A handwheel sets a machine's width through a self-locking screw. Vibration or a knock must not turn it, so we want a hand-operated lock on the screw's plain journal, 20 in diameter.

Datum: the screw's axis and the outer face of the sheet skirt it comes through. The handwheel's hub, 42 across, begins 22 out from the skirt; the wheel is 200 across, and its dished spokes are 36 out from the skirt at 33 from the axis. Behind the skirt a frame plate has two M6 threads, 36 above the axis and 12 to either side.

Use a bought M8 clamp lever with an 80 mm stem and a brass tip. It must be the adjustable kind, as its 63 mm handle can't turn past the skirt. Its handle must lie outside the wheel's rim, where a hand can reach it. Hold against 20 N at 90 mm radius, or 1.8 N m. Forty a year.

The lever's brass tip presses the journal against the far side of a bore: with two rubbing faces at friction 0.15 and 10 mm radius, 1.8 N m takes 600 N, easy for an M8 lever.

The body is 20 mm S235 plate, which leaves 2 mm to the wheel's hub. The bore is 20.2, so the unlocked journal turns free. An arm reaches 85 to the side and carries the thread at its end. With the tip on the journal, the lever's shoulder stands at 90, and the handle beyond the 100 mm rim.

A 50 x 20 window in the arm keeps the cross holes short: 8.5 mm is drilled 40 deep from the opposite edge, and M8 is tapped through the last 15 mm of the arm. An upright lug takes the two M6 screws. Their cap heads, 6 high, reach 4 past the hub's face, but stand 12 clear of its side and 10 under the spokes.

Outline and window are laser-cut; only bore, holes and thread are machined.

The model, in CadQuery:

```python
"""Spindle lock. x = z = 0 on the screw's axis. y = 0 is the inner face of the 2 mm skirt, so its outer face, the datum, lies at y = -2, and the body stands out from there toward -y. Its arm carries the lever close to the handle."""

import cadquery as cq

CLEAR = {4: 4.5, 5: 5.5, 6: 6.6, 8: 9, 10: 11, 12: 13.5}  # ISO 273 clearance holes
SHEET = 2
SPACER_BORE = 20.2
LOCK_T = 20
LOCK_Y = -13
LOCK_SCREWS = [(-12, 36), (12, 36)]
LOCK_WINDOW, LOCK_REACH = (20, 70), 85

near, far = LOCK_WINDOW
side = cq.Workplane("XZ", origin=(0, -SHEET, 0))

part = (
    side.polyline([(20, -20), (20, 45), (-20, 45), (-20, 20), (-LOCK_REACH, 20), (-LOCK_REACH, -20)])
    .close()
    .moveTo(-(near + far) / 2, 0)
    .rect(far - near, 20)
    .extrude(LOCK_T)
    .edges("|Y")
    .fillet(3)
)
part = part.cut(side.circle(SPACER_BORE / 2).extrude(LOCK_T))
part = part.cut(side.pushPoints(LOCK_SCREWS).circle(CLEAR[6] / 2).extrude(LOCK_T))
part = part.cut(cq.Workplane("YZ", origin=(20, LOCK_Y, 0)).circle(8.5 / 2).extrude(-(20 + near)))
part = part.cut(cq.Workplane("YZ", origin=(-LOCK_REACH, LOCK_Y, 0)).circle(8 / 2).extrude(LOCK_REACH - far))

result = part
```
